Your part carries the thumb's push, up to 25 N, from a pipette's button stem to the pawl that steps its rack. It slides 2.8 to 8.8 mm a press, lightly greased. Heights are in mm from the pawl's driving edge, depths from its pin axis.

- Stem: steel, 4 across, axis 5 behind, lower end at height 20.5. A groove 3 across runs from 2 to 3.5 above that end. A spring pulls the stem up with 6.5 N at most.
- Pawl: 8.4 wide, hub 5.2 across, on a 2 x 12 pin at height 13. Its spring, 2.5 inside, bears 3.8 behind the axis at height 7.
- Housing: ribs 12.4 apart, back wall 5.5 behind; above height 18 there is room to 10 behind, 9 wide.
- Lower stop: a ledge at height -3, reaching back to the pin axis.
- Upper stop: lugs at height 20, 2.3 to 5.1 off centre, from 3.1 ahead to 1 behind.
- Front guide: below the lugs, the same piece has a flat face 3.1 ahead, 2.2 to 5.2 off centre on both sides. With the button up, it starts at height -0.7.

Plan for 5,000 a year.

Sliding, guiding and two end stops in one small piece point to acetal, injection moulded. It is moulded round the stem, which saves a joint: the plastic fills the groove and cannot be pulled off by the spring. The boss there has a wall of about 1.6 mm and stands behind the upper stop's lugs.

The body is a channel, 12 mm wide, open below, and open to the front so that the pawl can swing out. Inside it is 8.8 mm wide, 0.2 mm more than the pawl on each side. The cheeks are 1.5 mm thick at the pin, where 25 N gives 25 / (2 x 2 x 1.5) = 4.2 MPa. The pin's holes are drilled in line after moulding.

The cheeks' lower ends land on the ledge and end the stroke. About 3 mm of each bears there, so 25 N gives 25 / (2 x 3 x 1.47) = 2.8 MPa, little for acetal.

A peg, 2.2 mm across, keeps the pawl's spring in place on the back wall.

The part in FreeCAD (millimetres):

```python
"""Carrier. A channel that carries the pawl; its foot ends the stroke on the ledge; z = 0 is level with the pawl's tip as it lies in a tooth"""

import math

import FreeCAD as App
import Part
from FreeCAD import Vector

DRAFT = 0.6
WALL = 2
PLAY = 0.2
CLOSE_PLAY = 0.1
PITCH = 1
IDLE = 1.8
SETTING = 4
STROKE = IDLE + SETTING * PITCH
GRIP_REAR = 7.5
INNER_REAR = GRIP_REAR - WALL
STEM_X = 5
STEM_D = 4
STEM_TAIL = 7
COLLAR_Z = 178
COLLAR_H = 13
BUTTON_GRIP = 7
PAWL_END = 104
TONGUE_X = -3.1
CARRIER_HALF, CARRIER_H, CARRIER_BOSS, CARRIER_WALL, BACK_X = 6, 20, 7.5, 1.6, INNER_REAR - CLOSE_PLAY
PAWL_X = 0
PAWL_L = 13
PAWL_HALF = 4.2
PAWL_SPRING_Z = 6
PIN_D = 2
CARRIER_Z = PAWL_END + STROKE
STEM_Z = CARRIER_Z + CARRIER_H + CARRIER_BOSS
STEM_L = COLLAR_Z + COLLAR_H + BUTTON_GRIP - STEM_Z
ANCHOR_Z, ANCHOR_W, ANCHOR_D = -5, 1.5, 3
HOLDER_Z = 68.5
HOLDER_H = 30.5
HOLDER_TOP = HOLDER_Z + HOLDER_H
LEDGE_Z = HOLDER_TOP + WALL  # one ledge of the front shell ends the fill below it and the dosing stroke above it
CARRIER_FOOT = PAWL_END - LEDGE_Z + 0.1  # 0.1 for the draft of both faces


def drafted(start, end, ys, zs, angle=DRAFT):
    """A block along x with draft: it narrows on its way, or widens if the angle is negative."""
    inset = abs(end - start) * math.tan(math.radians(angle))
    wires = []
    for x, d in ((start, 0), (end, inset)):
        y1, y2, z1, z2 = ys[0] + d, ys[1] - d, zs[0] + d, zs[1] - d
        wires.append(Part.makePolygon([Vector(x, y1, z1), Vector(x, y2, z1), Vector(x, y2, z2), Vector(x, y1, z2), Vector(x, y1, z1)]))
    return Part.makeLoft(wires, True, True)


def rib(tip, root, ys, zs, angle=DRAFT):
    """A rib or pocket along x. Its sizes hold at the tip and it widens toward the root."""
    return drafted(tip, root, ys, zs, -angle)


def pegs(tip, root, d, places, angle=DRAFT):
    """Bosses or holes along x at (y, z), d across at the tip."""
    length = abs(root - tip)
    way = Vector(1 if root > tip else -1, 0, 0)
    root_r = d / 2 + length * math.tan(math.radians(angle))
    return [Part.makeCone(d / 2, root_r, length, Vector(tip, y, z), way) for y, z in places]


def make_stem():
    """Knurled and grooved below z = 0, where the carrier is moulded round it; knurled straight at the top"""
    r = STEM_D / 2
    points = [
        (0, -STEM_TAIL),
        (r - 0.5, -STEM_TAIL),
        (r, 0.5 - STEM_TAIL),
        (r, ANCHOR_Z),
        (ANCHOR_D / 2, ANCHOR_Z),
        (ANCHOR_D / 2, ANCHOR_Z + ANCHOR_W),
        (r, ANCHOR_Z + ANCHOR_W),
        (r, STEM_L - 0.5),
        (r - 0.5, STEM_L),
        (0, STEM_L),
        (0, -STEM_TAIL),
    ]
    profile = Part.Face(Part.makePolygon([Vector(x, 0, z) for x, z in points]))
    return profile.revolve(Vector(0, 0, 0), Vector(0, 0, 1), 360)


drilled = True

front, wall = TONGUE_X + CLOSE_PLAY, BACK_X - CARRIER_WALL
carrier = drafted(BACK_X, front, (-CARRIER_HALF, CARRIER_HALF), (-CARRIER_FOOT, CARRIER_H))
carrier = carrier.cut(rib(wall, front - 1, (-PAWL_HALF - PLAY, PAWL_HALF + PLAY), (-CARRIER_FOOT - 1, CARRIER_H - WALL)))
carrier = carrier.fuse(pegs(wall - 1.5, wall, 2.2, [(0, PAWL_L - PAWL_SPRING_Z)])).removeSplitter()

boss_r = STEM_D / 2 + CARRIER_WALL
boss_h = CARRIER_BOSS + WALL
boss = Part.makeCone(boss_r, boss_r - boss_h * math.tan(math.radians(DRAFT)), boss_h, Vector(STEM_X, 0, CARRIER_H - WALL))
carrier = carrier.fuse(boss).removeSplitter()
carrier = carrier.cut(make_stem().translated(Vector(STEM_X, 0, CARRIER_H + CARRIER_BOSS)))
if drilled:
    carrier = carrier.cut(Part.makeCylinder(PIN_D / 2, 2 * CARRIER_HALF + 2, Vector(PAWL_X, -CARRIER_HALF - 1, PAWL_L), Vector(0, 1, 0)))

result = carrier
Part.show(result)
```
